- Encloses the right-angle bevel gears of a handheld belt sander and joins its motor barrel to its spindle unit. 4,000 a year.
- Datum: the spindle axis z (up) crosses the motor axis x (rearward) at 0.
- Needle bearing 12 x 10 mm, upward from z 0.2. Motor bearing 26 x 8 mm, from x 42; its retainer's side tabs, 25 to 27 mm high, fill x 50 to 56.
- Spindle flange: 68 mm square, gasket face at z -17, 62 mm spigot, M4 screws at x, y ±25.
- Barrel: 72 x 78 mm rim at x 56, 3.9 mm screws at y ±25, z ±29. Baffle legs rest at x 58.5.
- Crown gear: 58.8 mm across, up to z -2.7.
- A 60 mm fan at x 54 blows forward; outlets must stop a finger.
- Spindle lock: 8 mm pin at y 15.2, 4 mm stroke, 20 x 14 mm button, 1.3 kN sideways.
- M8 grip on top or either flank: 150 N, 80 mm out.
- Grease inside, steel dust outside.

Two bearings at right angles help decide how the gears mesh, so both seats are bored in one piece: 11.97 mm for the needle cup and 25.99 mm for the motor bearing.

Die-cast A380 forms the gear room, fan room and outlets together. The bearing seats are cast about 0.5 mm small in diameter, to be bored. Pockets cored from the fan side thin the metal round the bearing boss, where a solid lump would turn porous.

A 62 mm register, 3.5 mm deep, centres the flange, so its screws only clamp. Their M4 holes are 12 mm deep. The two M8 grip holes in the flanks are 14.5 mm deep, for the 150 N x 80 mm = 12 N m of the grip.

The lock pin runs in 8 mm of solid roof. Its button sinks into a recess whose floor ends the stroke.

Air leaves by four windows in the hood, a little over 4 mm high outside, and six slots about 3.5 mm wide below.

The model, in FreeCAD:

```python
"""Gear case."""

import math
import FreeCAD as App
import Part
from FreeCAD import Vector

RIM = (36, 39, 22, 25, 10)  # half width, half height, corner centre y and z, corner radius
RIM_X = 40
CASE_X = 56
CASE_SCREWS = [(y, z) for y in (-25, 25) for z in (-29, 29)]
CASE_HALF, CASE_CORNER, CASE_Z, TOP_SLOPE = 34, 20, -17, 7
SIDE_HOLE_X, SIDE_HOLE_Y, TOP_HOLE_X, TOP_HOLE_Z, SPARE_DEPTH = 26.5, 34.5, 42, 40.5, 14.5
TAB_HALF = 14
SPIGOT_GAP = 15  # half the gap in the top of the gear case's spigot
REGISTER_D, REGISTER_Z = 62, -13.5
FLANGE_SCREWS, FLANGE_SCREW_DEPTH = [(x, y) for x in (-25, 25) for y in (-25, 25)], 12
STOCK = 0.5  # left on cast faces that are machined
B629 = (9, 26, 8)
BK0810 = (8, 12, 10)
BOSS_Z = 0
FRONT_BEARING_X = 42
NEEDLE_SEAT, FRONT_SEAT = BK0810[1] - 0.03, B629[1] - 0.01
RETAINER_X = FRONT_BEARING_X + B629[2]
LOCK_Y = 15.2
LOCK_D = 8
LOCK_SEAT_Z = 8
BUTTON_TOP = 20.5
X, Y, Z = Vector(1, 0, 0), Vector(0, 1, 0), Vector(0, 0, 1)
SIDES = (-1, 1)


def polar(radius, angle):
    a = math.radians(angle)
    return Vector(radius * math.cos(a), radius * math.sin(a), 0)


def level(z):
    return App.Placement(Vector(0, 0, z), App.Rotation())


def side(y):
    """Sketch plane with x and z as its axes; it faces -y."""
    return App.Placement(Vector(0, y, 0), App.Rotation(X, 90))


def across(x):
    """Sketch plane with y and z as its axes; it faces +x."""
    return App.Placement(Vector(x, 0, 0), App.Rotation(Vector(1, 1, 1), 120))


def place(plane, shape):
    return shape.transformed(plane.toMatrix())


def contour(arcs, inset=0, z=0):
    """A wire of counter-clockwise arcs (x, y, radius; negative if hollow) or corners (x, y) and their tangents."""
    arcs = [(Vector(a[0], a[1], z), a[2] if len(a) > 2 else 0) for a in arcs]
    normals = []
    for (p, r), (q, s) in zip(arcs, arcs[1:] + arcs[:1]):
        d = q - p
        normals.append(math.degrees(math.atan2(d.y, d.x) - math.acos((r - s) / d.Length)))
    corners = []
    for k, (p, r) in enumerate(arcs):
        before, after = normals[k - 1], normals[k]
        if r:
            turn = (after - before) % (360 if r > 0 else -360)
            corners.append([p + polar(r - inset, before + turn * t) for t in (0, 0.5, 1)])
        else:
            n = polar(1, before) + polar(1, after)
            corners.append([p - n * (2 * inset / n.dot(n))])
    edges = []
    for points, following in zip(corners, corners[1:] + corners[:1]):
        if len(points) == 3:
            edges.append(Part.Arc(*points).toShape())
        edges.append(Part.LineSegment(points[-1], following[0]).toShape())
    return Part.Wire(edges)


def oblong(x0, x1, y0, y1, r=0):
    (x0, x1), (y0, y1) = sorted((x0, x1)), sorted((y0, y1))
    corners = [(x0 + r, y0 + r), (x1 - r, y0 + r), (x1 - r, y1 - r), (x0 + r, y1 - r)]
    return [(*c, r) if r else c for c in corners]


def prism(plane, arcs, height, draft=0, both=False):
    """The contour extruded from the plane, narrowing by the draft angle."""
    if draft:
        inset = abs(height) * math.tan(math.radians(draft))
        solid = Part.makeLoft([contour(arcs), contour(arcs, inset, height)], True, True)
    else:
        solid = Part.Face(contour(arcs)).extrude(Z * height)
    if both:
        solid = solid.fuse(solid.mirror(Vector(0, 0, 0), Z)).removeSplitter()
    return place(plane, solid)


def peg(at, way, d, length, draft=0):
    """A round boss or pin of diameter d at its root."""
    if draft:
        return Part.makeCone(d / 2, d / 2 - length * math.tan(math.radians(draft)), length, at, way)
    return Part.makeCylinder(d / 2, length, at, way)


def lead_in(at, way, d):
    """A cone at the mouth of a seat of diameter d."""
    return peg(at, way, d + 0.7, 2.5, 20)


def revolved(profile):
    """A piece that is one revolve about z of corners (radius, z)."""
    points = [Vector(r, 0, z) for r, z in profile]
    return Part.Face(Part.makePolygon(points + points[:1])).revolve(Vector(0, 0, 0), Z, 360)


def section(shape, inset=0):
    """The body's cross-section: four round corners joined by crowned sides."""
    w, h, y, z, r = shape
    flank = (z * z / (w - y - r) + w - y + r) / 2
    top = (y * y / (h - z - r) + h - z + r) / 2
    a, b = math.degrees(math.asin(z / (flank - r))), math.degrees(math.acos(y / (top - r)))
    p, m, q = [Vector(y, z, 0) + polar(r - inset, angle) for angle in (a, (a + b) / 2, b)]
    edges = []
    for s in (1, -1):
        for points in (
            [(p.x, -p.y), (w - inset, 0), (p.x, p.y)],
            [(p.x, p.y), (m.x, m.y), (q.x, q.y)],
            [(q.x, q.y), (0, h - inset), (-q.x, q.y)],
            [(-q.x, q.y), (-m.x, m.y), (-p.x, p.y)],
        ):
            edges.append(Part.Arc(*[Vector(s * u, s * v, 0) for u, v in points]).toShape())
    return Part.Wire(edges)


def shell(*rows):
    """A body along x through rows of (x, section, inset)."""
    return Part.makeLoft([place(across(x), section(shape, inset)) for x, shape, inset in rows], True, True)


def case_plan(inset=0):
    c, r = CASE_HALF - CASE_CORNER, CASE_CORNER - inset
    return [(c, c, r), (-c, c, r), (-c, -c, r), (c, -c, r)]


def case_top(z):
    return App.Placement(Vector(0, 0, z), App.Rotation(Y, -TOP_SLOPE))


def case_body(proud=0):
    """The gear room's outside: drafted sides, a chamfered shoulder and a top that falls to the nose."""
    c, wires = CASE_HALF - CASE_CORNER, []
    for plane, inset in ((level(CASE_Z + 1), 0), (level(-4), 1), (case_top(13), 5), (case_top(16.5), 13)):
        r = CASE_CORNER - inset + proud
        wires.append(place(plane, contour([(RIM_X + 3, c + r), (-c, c, r), (-c, -c, r), (RIM_X + 3, -c - r)])))
    return Part.makeLoft(wires, True, True)


def case_outlets():
    """Air outlets through the hood and under the gear room."""
    windows = [oblong(s * 6.5, s * 14, z, z + 5.6, 1.2) for s in SIDES for z in (22.5, 30)]
    slots = [oblong(6.2 * k - 17.5, 6.2 * k - 13.5, -31.5, -18.5, 1) for k in range(6)]
    return [prism(across(CASE_X + 4), w, -47, 1) for w in windows] + [prism(across(RIM_X + 5), s, -5.5, 3) for s in slots]


def case_pockets():
    """Coring from the fan room, round the bearing boss"""
    beside = [(16.5, -11, 2), (28, -11, 2), (24.5, 13, 2), (13, 15.5, 2), (0, 0, -17.3)]
    outer = [(20.8, 7, 1.5), (25.5, 7, 1.5), (24.2, 12.5, 1.5), (19, 13.3, 1.5)]
    upper = [(17.5, 10.5, 1.6), (20, 13.5, 1.6), (14, 18.5, 1.6), (9.5, 18.5, 1.6), (10.5, 16.3, 1.6)]
    pockets = []
    for arcs, depth in ((beside, 13), (outer, 24), (upper, 19.5)):
        opposite = [(-y, z, r) for y, z, r in reversed(arcs)]
        pockets += [prism(across(RIM_X + 5), outline, -depth, 2) for outline in (arcs, opposite)]
    hood = [prism(across(RETAINER_X), oblong(-y, y, low, high, 1.6), -depth, 2)
            for y, low, high, depth in ((1.8, 25, 32.6, 24), (4.8, 19, 28.5, 28), (7.5, 17.6, 24.5, 33))]
    return pockets + hood


def tab_notches():
    return prism(across(CASE_X + 3), oblong(-42, 42, -TAB_HALF, TAB_HALF), RETAINER_X - CASE_X - 3, 8)


def spare_holes():
    """Mouth and direction of the three M8 holes that also take the side handle."""
    return [(Vector(SIDE_HOLE_X, s * SIDE_HOLE_Y, 0), Y * -s) for s in SIDES] + [(Vector(TOP_HOLE_X, 0, TOP_HOLE_Z), -Z)]


def gear_case_casting():
    fan_room = shell((RIM_X + 3.5, RIM, 5), (CASE_X + 3, RIM, 4.4))
    fan_room = fan_room.cut([prism(across(RIM_X), [(y, z, 5.2), (1.3 * y, 1.3 * z, 10)], 20, 2) for y, z in CASE_SCREWS])
    fan_room = fan_room.cut(peg(Vector(RIM_X, 0, 0), X, 34, RETAINER_X - RIM_X, 2))

    case = shell((RIM_X, RIM, 0), (CASE_X, RIM, 0))
    case = case.common(prism(level(0), oblong(RIM_X, 70, -50, 50), 45, 1, both=True))
    case = case.fuse([prism(across(RIM_X + 1), [(y, z, 4.3), (y, z / 3, 4.3)], -1, 20) for y, z in CASE_SCREWS])
    case = case.fuse(shell((CASE_X, RIM, 2.65), (CASE_X + 2.5, RIM, 2.8)))  # spigot into the motor housing
    body = case_body()
    case = case.fuse(body.makeFillet(2, [e for e in body.Edges if e.BoundBox.ZMin > 5 and e.CenterOfMass.x < RIM_X]))
    hood = [(14, [(1, -6), (24, -20), (44, -20), (44, 20), (24, 20), (1, 6)]), (39.5, [(28, -4), (37, -17), (44, -17), (44, 17), (37, 17), (28, 4)])]
    case = case.fuse(Part.makeLoft([contour(corners, 0, z) for z, corners in hood], True, True))
    for s in SIDES:
        rib = prism(side(s * 16.5), [(28, 20), (55, 20), (50, 39.5, 2.5), (39, 39, 3)], 3, both=True)
        case = case.fuse(rib.common(prism(level(20), oblong(25, 58, s * 13.8, s * 19.1), 23, 3)))
    case = case.fuse(prism(case_top(16), [(-19, 9, 1), (-19, -9, 1), (-9, -5.5), (4, -5.5), (4, 5.5), (-9, 5.5)], 1.3, 30))  # crest
    case = case.fuse(prism(level(13), oblong(11, 15, LOCK_Y - 6, LOCK_Y + 6, 1), BUTTON_TOP - 13.5, 5))  # fence behind the lock button
    case = case.fuse(peg(Vector(TOP_HOLE_X, 0, 38), Z, 15, TOP_HOLE_Z - 38, 10))
    for s in SIDES:
        cheek = prism(side(s * 23), [(-24, 5), (-3, 3), (3, 12), (3, 24), (-24, 24)], -s * 14)
        case = case.fuse(case_body(0.6).common(cheek))
        boss = [(SIDE_HOLE_X, 0, 9), (SIDE_HOLE_X - 8, -14.5, 1), (SIDE_HOLE_X + 8, -14.5, 1)]
        case = case.fuse(prism(side(s * 30), boss, -s * (SIDE_HOLE_Y - 30), 8))
        case = case.cut(prism(side(s * SIDE_HOLE_Y), oblong(SIDE_HOLE_X - 4.5, SIDE_HOLE_X + 4.5, -13.5, -6.5, 1), s * 4, 5))
    case = case.cut(fan_room)
    case = case.fuse(prism(across(RIM_X + 2), oblong(-6.3, 6.3, 28.5, 37, 0.8), 6.5, 2))  # metal round the top hole
    case = case.cut(case_outlets())
    case = case.cut(case_pockets())
    case = case.cut([peg(Vector(CASE_X + 3, y, z), -X, 5.3, 20, 1.2) for y, z in CASE_SCREWS])
    case = case.cut([prism(across(CASE_X), [(y, z, 6), (1.3 * y, 1.3 * z, 11)], 4) for y, z in CASE_SCREWS])
    case = case.cut([tab_notches(), prism(across(CASE_X), oblong(-SPIGOT_GAP, SPIGOT_GAP, 30, 40), 4)])
    case = case.fuse(prism(level(CASE_Z + 1), case_plan(), -1 - STOCK, 3))
    case = case.cut([gear_room(), peg(Vector(RETAINER_X, 0, 0), -X, B629[1] - STOCK, B629[2], 2), peg(Vector(FRONT_BEARING_X + 1, 0, 0), -X, 23.5, 22, 2)])
    case = case.cut(prism(level(LOCK_SEAT_Z + 12), oblong(-10.7, 10.7, LOCK_Y - 7.7, LOCK_Y + 7.7, 3), -12, 2))
    case = case.cut([lead_in(Vector(RETAINER_X, 0, 0), -X, B629[1]), lead_in(Vector(0, LOCK_Y, LOCK_SEAT_Z), -Z, LOCK_D)])
    case = case.cut([peg(at, way, 6.3, SPARE_DEPTH + 0.5, 2) for at, way in spare_holes()[:2]])
    return case.cut([peg(Vector(x, y, CASE_Z - STOCK), Z, 3.1, 9, 2) for x, y in FLANGE_SCREWS])


def gear_room_cone():
    return revolved([(0, CASE_Z - 1), (REGISTER_D / 2 - STOCK, CASE_Z - 1), (30, -4), (24, 22), (0, 22)])


def gear_room():
    room = gear_room_cone()
    room = room.common(place(case_top(0), revolved([(0, -30), (40, -30), (40, 4), (19, 13.5), (0, 13.5)])))
    room = room.cut(prism(level(20), [(0, 0, 10), (0, LOCK_Y, 8)], BOSS_Z - 20, 2))
    room = room.cut(prism(level(20), oblong(-13.5, 13.5, LOCK_Y - 10.5, 36, 5), LOCK_SEAT_Z - 23, 2))
    boss = Vector(0, 0, BOSS_Z)
    return room.fuse([peg(boss, Z, BK0810[1] - STOCK, BK0810[2] + 1.5, 2), lead_in(boss, Z, BK0810[1])])


case = gear_case_casting()
case = case.cut(prism(level(CASE_Z), case_plan(-1), -2))
case = case.cut([peg(Vector(0, 0, CASE_Z), Z, REGISTER_D, REGISTER_Z - CASE_Z), peg(Vector(0, 0, BOSS_Z), Z, NEEDLE_SEAT, BK0810[2] + 0.5)])
case = case.cut([peg(Vector(0, LOCK_Y, BOSS_Z), Z, LOCK_D, 12), peg(Vector(FRONT_BEARING_X, 0, 0), X, FRONT_SEAT, B629[2])])
case = case.cut([peg(Vector(x, y, CASE_Z), Z, 4, FLANGE_SCREW_DEPTH) for x, y in FLANGE_SCREWS])  # M4
case = case.cut([peg(at, way, 8, SPARE_DEPTH) for at, way in spare_holes()])

result = case.removeSplitter()
Part.show(result)
```
